A humanoid robot on a wheeled platform needs a shoe-shaped cover over the foot of each fixed leg, 200 a year, to take kicks and trolley knocks indoors. Measured from the leg post's axis at deck level (x sideways, y back, z up), the post is 50 mm square and stands on a block 96 × 104 × 12 mm with 6 mm screw heads on top; more heads stand 6 mm proud of the post's sides at z 25 and 47, and the post's 4 mm front wall has M4 threads at x −15, 0 and 15, z 68 and 85. The cover drops over the post from above into a deck well that spans x −64 to 70 (mirrored on the other leg) and y −127 to 163, and must end below the shin cover, which starts at z 97 and is 124 mm wide there. A band is glued round the ankle under the shin, from z 91 to 96. Behind the cover a steel stay stands in the well; its foot starts at y 97.

The cover carries no load but gets kicked, so it is a 3 mm ASA shell, filament printed, sanded and painted. At this volume a mould would not pay.

The sole is 124 mm wide and 206 mm long. That leaves 2 mm to the near side of the well and 9 mm to the stay's foot, and one shape serves both legs. Its top edge is rounded over 22 mm. It starts 0.5 mm above the deck, and its open underside passes the foot block.

An ankle tube, 100 mm wide where it leaves the sole and 94 mm at the top, rises to z 96, 1 mm short of the shin. It clears the post and its screw heads on the way down.

All fixing is at the front of the ankle. A solid plate, 68 × 32 × 15 mm, reaches from the post through the shell's front, about 3 mm proud in the middle of its top edge, so the screws clamp solid plastic. Six M4 × 20 button screws pass it and reach 5 mm, right through the 4 mm wall. A field 0.9 mm deep marks the instep.

CAD program (CadQuery, mm):

```python
"""Foot cover. The post's axis stands at y = 22, and the deck lies at z = 118."""

import math
import cadquery as cq

CHASSIS_Z, CHASSIS_T = 112, 6
WALL = 3
SEAM = 0.5

CHASSIS_TOP = CHASSIS_Z + CHASSIS_T
POST = 50
POST_Y = 22
POST_FRONT = POST_Y - POST / 2
SHIN_Z = 215

# rows run up: (z, x0, x1, y0, y1, n)
SOLE = [(CHASSIS_TOP + SEAM, -62, 62, -96, 110, 4), (170, -61, 61, -92, 108, 3.8)]
SOLE_EDGE = 22
ANKLE = [(150, -51, 51, -22, 90, 3.4), (SHIN_Z - 1, -47, 47, -14, 84, 3.4)]
ANKLE_BAND_Z = SHIN_Z - 6

GRIP = 15  # what the ankle's screws clamp
CLEARANCE, HEAD = 4.5, 9
SCREWS = [(x, z) for x in (-15, 0, 15) for z in (186, 203)]


def section(z, x0, x1, y0, y1, n, spots=20):
    """The closed outline at z, x0 to x1 wide and y0 to y1 deep. n: 2 an ellipse, 3 full, 6 nearly square."""
    points = []
    for k in range(spots):
        turn = 2 * math.pi * (k + 3.5) / spots
        c, d = math.cos(turn), math.sin(turn)
        reach = (abs(c) ** n + abs(d) ** n) ** (-1 / n)
        points.append(cq.Vector((x0 + x1 + (x1 - x0) * c * reach) / 2, (y0 + y1 + (y1 - y0) * d * reach) / 2, z))
    edge = cq.Edge.makeSpline(points, periodic=True, parameters=list(range(spots + 1)))
    return cq.Wire.assembleEdges([edge])


def rounded(row, inner, depth):
    """Rows that close the top, from row down toward the row inner, flat with an edge of radius depth."""
    out = []
    for f in (0.2, 0.35, 0.5, 0.65, 0.8, 0.9, 0.97, 1):
        share = depth * (1 - math.sqrt(1 - f * f)) / (row[0] - inner[0])
        z, x0, x1, y0, y1, n = (a + (b - a) * share for a, b in zip(row, inner))
        edge = depth * (1 - f)
        out.append((z, x0 + edge, x1 - edge, y0 + edge, y1 - edge, n))
    return out


def even(rows, count):
    """Rows at even steps, on curves that pass through the given ones and never overshoot them."""
    steps = [math.hypot(b[0] - a[0], max(abs(q - p) for p, q in zip(a[1:5], b[1:5]))) for a, b in zip(rows, rows[1:])]
    rates = [[(q - p) / h for p, q in zip(a, b)] for a, b, h in zip(rows, rows[1:], steps)]
    slopes = [
        rates[0],
        *([2 * p * q / (p + q) if p * q > 0 else 0 for p, q in zip(a, b)] for a, b in zip(rates, rates[1:])),
        rates[-1],
    ]
    out = []
    for i in range(count):
        s, k = i * sum(steps) / (count - 1), 0
        while k < len(steps) - 1 and s > steps[k]:
            s, k = s - steps[k], k + 1
        t, h = s / steps[k], steps[k]
        out.append([
            (1 + 2 * t) * (1 - t) ** 2 * a + t * (1 - t) ** 2 * h * p + t * t * (3 - 2 * t) * b + t * t * (t - 1) * h * q
            for a, b, p, q in zip(rows[k], rows[k + 1], slopes[k], slopes[k + 1])
        ])
    return out


def sculpt(rows, wall=0, edge=0):
    """A smooth solid through two rows. edge rounds the top; 0 leaves it square and open.
    With wall: the room inside, which runs past an open end."""
    low, high = rows
    if wall:
        rise = high[0] - low[0]
        shifts = [wall * math.hypot(1, (high[i] - low[i]) / rise) * (1 if i % 2 else -1) for i in range(1, 5)]
        low, high = (
            (z, *(a + shift for a, shift in zip(r[1:5], shifts)), r[5])
            for r, z in ((low, low[0] - 0.5), (high, high[0] + (-wall if edge else 0.5)))
        )
    top = rounded(high, low, edge - wall)[::-1] if edge else [high]
    wires = [section(*r) for r in even([low, *top], 24 if edge else 12)]
    return cq.Workplane(obj=cq.Solid.makeLoft(wires))


def make_foot_cover():
    cover = sculpt(SOLE, edge=SOLE_EDGE).union(sculpt(ANKLE), clean=False)
    cover = cover.cut(sculpt(SOLE, WALL, SOLE_EDGE), clean=False).cut(sculpt(ANKLE, WALL), clean=False)

    # the ankle plate
    plate = (
        cq.Workplane("XZ", origin=(0, POST_FRONT, 0))
        .center(0, (177 + ANKLE_BAND_Z) / 2)
        .rect(68, ANKLE_BAND_Z - 177)
        .extrude(GRIP)
        .edges("|Y")
        .fillet(6)
    )
    cover = cover.union(plate, clean=False)

    # Clearance holes, counterbored
    holes = cq.Workplane("XZ", origin=(0, POST_FRONT + 0.1, 0)).pushPoints(SCREWS).circle(CLEARANCE / 2).extrude(GRIP + 0.1)
    heads = cq.Workplane("XZ", origin=(0, POST_FRONT - GRIP, 0)).pushPoints(SCREWS).circle(HEAD / 2).extrude(20)
    cover = cover.cut(holes.union(heads), clean=False)

    # and the field on the instep
    instep = (
        cq.Workplane("XY", origin=(0, -45, SOLE[-1][0] - 0.9))
        .box(60, 34, 2.9, centered=(True, True, False))
        .edges("|Z")
        .fillet(14)
    )
    return cover.cut(instep, clean=False)


result = make_foot_cover()
```
